A robot vacuum's left wheel swings on an arm. This part covers and holds them on the chassis. Origin: floor under the robot's centre; x outward, y rearward, z up; mm.
- Chassis plate top: z 24. Its opening for wheel and arm: x 99.6 to 135, y −36 to 30; behind that x 99.6 to 122 as far as y 46, ahead of it x 103.5 to 135 as far as y −56. Bosses, diameter 6.4, to z 32 for ST 2.9 screws at (140.5, −53), (140.5, −10), (129, 39).
- Arm pin, diameter 3, x 98 to 138, y −43, z 24, half sunk in the plate: keep it down at both ends.
- Raised tyre, diameter 70, x 100.5 to 118, centre y 8, z 35: shield the inside from its dirt.
- Arm, x 119 to 134.7: stop its top edge at y 14.8, z 53.8, against 40 N. From there it drops by 29 degrees about the pin.
- Tension spring, diameter 6.5, 9 N, along y at x 124.5, z 67.5: hold its loop at y 28.
- Snap-in microswitch, 5.8 × 12.8, for a 2 mm wall with its underside at z 67.5, at (132.4, −33.6).
- Roof at z 75.
- 60,000 a year; mould without lifters.

Pin, stop, spring and switch must keep their places relative to one another, so one stiff moulding of glass-filled nylon carries them all.

It is open below and pulled vertically, with no slides. Where the fender is open in front and at its side, the two mould halves meet on faces that lean by 3 degrees.

The fender clears the tread by 1.5 mm on top and the tyre's outer side by about 1.2 mm. Beside it a hood covers the arm's rear end. From the hood hangs the stop, 7.5 × 2.4 mm in section. The arm's sloping top meets its front edge, 1.2 mm off its middle, so 40 N gives about 9 MPa: 2 of pressure and 7 of bending. The nylon bears some ten times that. A 4 mm post on the hood takes the spring's loop; ribs behind and beside it brace it against the pull, though 9 N at 6.5 mm above the hood would give even the bare post only about 9 MPa. Ahead of the post the hood stays bare: when the arm is fully down, the spring slants, and a rib up to z 63.75 would stand about 1.2 mm in the way of its coils. Even a rib 1 mm high would touch them once the loop has slipped down the post onto the other ribs; the bare hood then still clears them by 0.9 mm.

Two blocks with half-round grooves of 3.05 mm close over the pin's ends. The switch snaps into a 2 mm shelf at the side wall's top. Three screw cups fit over the chassis bosses and rest on them with 2 mm floors.

The part in CadQuery (millimetres):

```python
"""Left wheel carrier."""

import math
import cadquery as cq

WALL = 2.0
DRAFT = 0.6
CLEAR = 3.3
SNAP_ROOM = 1.55
SHUT_OFF = 3
RIM_Z = 22
PLATE_TOP = RIM_Z + WALL
AXLE = (8, 35)
ARM_X = 119
ARM_PIVOT, ARM_TRAIN_ANGLE = (-43, PLATE_TOP), 160
ARM_HOOK = (-46, 67.5)
WELL_X = (99.6, 135)
WELL_STEP = (122, 30)
CARRIER_SCREWS, CARRIER_SEAT = [(140.5, -53), (140.5, -10), (129, 39)], 32
HOOD_Z, FENDER_X, FENDER_Z, SPRING_X, SPRING_POST_Y = 59, 119.7, 71.5, 124.5, 28
LIFT_SWITCH = (132.4, -33.6)
LIFT_SIZE = (5.8, 12.8)
LIFT_SHELF = 67.5


def polar(r, angle, about=(0, 0)):
    return about[0] + r * math.cos(math.radians(angle)), about[1] + r * math.sin(math.radians(angle))


ARM_STOP = polar(20, ARM_TRAIN_ANGLE - 90, AXLE)  # where the arm's top edge bears on the stop


def block(x0, x1, y0, y1, start, end, lean=DRAFT):
    """A box from one level to another; it narrows toward the end by the draft."""
    plane = cq.Plane(((x0 + x1) / 2, (y0 + y1) / 2, start), (1, 0, 0), (0, 0, end - start))
    return cq.Workplane(plane).rect(x1 - x0, y1 - y0).extrude(abs(end - start), taper=lean)


def studs(spots, d, start, end):
    """Round posts that narrow toward the end by the draft."""
    height = end - start
    cone = cq.Solid.makeCone(d / 2, d / 2 - height * math.tan(math.radians(DRAFT)), height)
    return cq.Workplane("XY", origin=(0, 0, start)).pushPoints(spots).eachpoint(lambda loc: cone.moved(loc), True)


def fender(t):
    corner = (25 + t / 2, FENDER_Z + t)
    return (
        cq.Workplane("YZ", origin=(90, 0, 0))
        .polyline([(-22, 0), (-22, FENDER_Z + t), corner, (52, 50 + 1.5 * t), (52, 0)])
        .close()
        .extrude(40)
        .edges(cq.selectors.NearestToPointSelector((110, *corner)))
        .fillet(8 + t)
    )


def fender_taper():
    """The fender's open front and side lean, for the halves of its mould meet there."""
    return block(80, FENDER_X + 2.9, -20, 60, PLATE_TOP, 75, SHUT_OFF)


def under_shelf(x1, top):
    x, y = LIFT_SWITCH
    taper = block(x - 7.5, 150, y - 12.3, y + 12.3, PLATE_TOP, top, SHUT_OFF)
    return taper.intersect(block(110, x1, -60, 0, PLATE_TOP, top))


def make_left_wheel_carrier():
    """Fender, stop of the arm, spring post, shelf of the lift switch and the caps of the arm's pin"""
    (inner, outer), (x, y), shelf = WELL_X, LIFT_SWITCH, LIFT_SHELF + WALL

    # Fender over the tyre
    body = block(inner - 2.4, FENDER_X + 1.6, -20, 48.8, PLATE_TOP, 75).intersect(fender(WALL))
    body = body.cut(block(90, 130, -30, 4, PLATE_TOP, 75, 0).cut(fender_taper()))

    # Hood over the arm, and the rails along the opening
    body = body.union(block(119, outer + 2.4, 4, WELL_STEP[1] + 3, PLATE_TOP, HOOD_Z + WALL))
    gusset = (
        cq.Workplane("YZ", origin=(outer - 1, 0, 0))
        .polyline([
            (-60, 0), (-60, 38), (-50, 38), (y - 10, shelf), (y + 10, shelf),
            (-10, HOOD_Z + WALL), (10, HOOD_Z + WALL), (10, 0),
        ])
        .close()
        .extrude(5)
    )
    body = (
        body.union(block(outer, outer + 2.4, CARRIER_SCREWS[0][1], 6, PLATE_TOP, 75).intersect(gusset))
        .union(block(125, 133, WELL_STEP[1] + 2, WELL_STEP[1] + 5.6, PLATE_TOP, CARRIER_SEAT + WALL))
        .union(block(inner - 2.4, inner, ARM_PIVOT[0], -18, PLATE_TOP, 29))
        .union(block(120, CARRIER_SCREWS[2][0] - 3, 32, 45, PLATE_TOP, PLATE_TOP + WALL, 0))
        .union(block(97.2, 103.4, ARM_PIVOT[0] - 4, ARM_PIVOT[0] + 4, PLATE_TOP, PLATE_TOP + 3.5))
        .union(block(outer, 138.7, ARM_PIVOT[0] - 4, ARM_PIVOT[0] + 4, PLATE_TOP, PLATE_TOP + 3.5))
    )

    # Cups that are open at the bottom; their floor, from the seat on, takes a screw
    screws = cq.Workplane("XY", origin=(0, 0, CARRIER_SEAT)).pushPoints(CARRIER_SCREWS).circle(CLEAR / 2).extrude(WALL)
    body = (
        body.union(studs(CARRIER_SCREWS, 7.2 + 3.2, PLATE_TOP, CARRIER_SEAT + WALL))
        .cut(studs(CARRIER_SCREWS, 7.2, PLATE_TOP, CARRIER_SEAT))
        .cut(screws)
    )

    # Room for the tyre and the arm
    tyre = block(inner - 0.3, 124, -24, 3.9, PLATE_TOP, 75).union(
        block(inner - 0.3, FENDER_X, -24, 46.6, PLATE_TOP, 75)
    )
    body = body.cut(tyre.intersect(fender(0)))
    body = body.cut(block(115, outer + 0.4, 0, WELL_STEP[1] + 1, PLATE_TOP, HOOD_Z))

    # Shelf wall and the arm's pin
    body = body.union(block(outer + 1, outer + 3.2, y - 9.8, y + 9.8, PLATE_TOP, shelf))
    body = body.cut(under_shelf(outer + 0.9, LIFT_SHELF))
    body = body.cut(cq.Workplane("YZ", origin=(97, *ARM_PIVOT)).circle(3.05 / 2).extrude(44))

    # Stop, switch seat and spring post
    body = body.union(block(ARM_X + 1.5, ARM_X + 9, ARM_STOP[0], ARM_STOP[0] + 2.4, HOOD_Z, ARM_STOP[1] + 0.05))
    body = body.union(block(x - 4.2, outer + 1.5, y - 9.8, y + 9.8, LIFT_SHELF, shelf, 0))
    w, h = LIFT_SIZE[0] + 0.2, LIFT_SIZE[1] + 2 * SNAP_ROOM
    body = body.cut(block(x - w / 2, x + w / 2, y - h / 2, y + h / 2, LIFT_SHELF, shelf, 0))
    rib_y, rib_top = SPRING_POST_Y - 0.9, ARM_HOOK[1] - 1.2
    ribs = block(FENDER_X + 0.5, SPRING_X + 0.9, rib_y, SPRING_POST_Y + 0.9, HOOD_Z + WALL, rib_top).union(
        block(SPRING_X - 0.9, SPRING_X + 0.9, rib_y, WELL_STEP[1] + 2.3, HOOD_Z + WALL, rib_top)
    )
    body = body.union(ribs)
    # No rib ahead of the post: the spring sinks toward the hood there when the arm drops
    return body.union(studs([(SPRING_X, SPRING_POST_Y)], 4, HOOD_Z + WALL, FENDER_Z + WALL))


result = make_left_wheel_carrier()
```
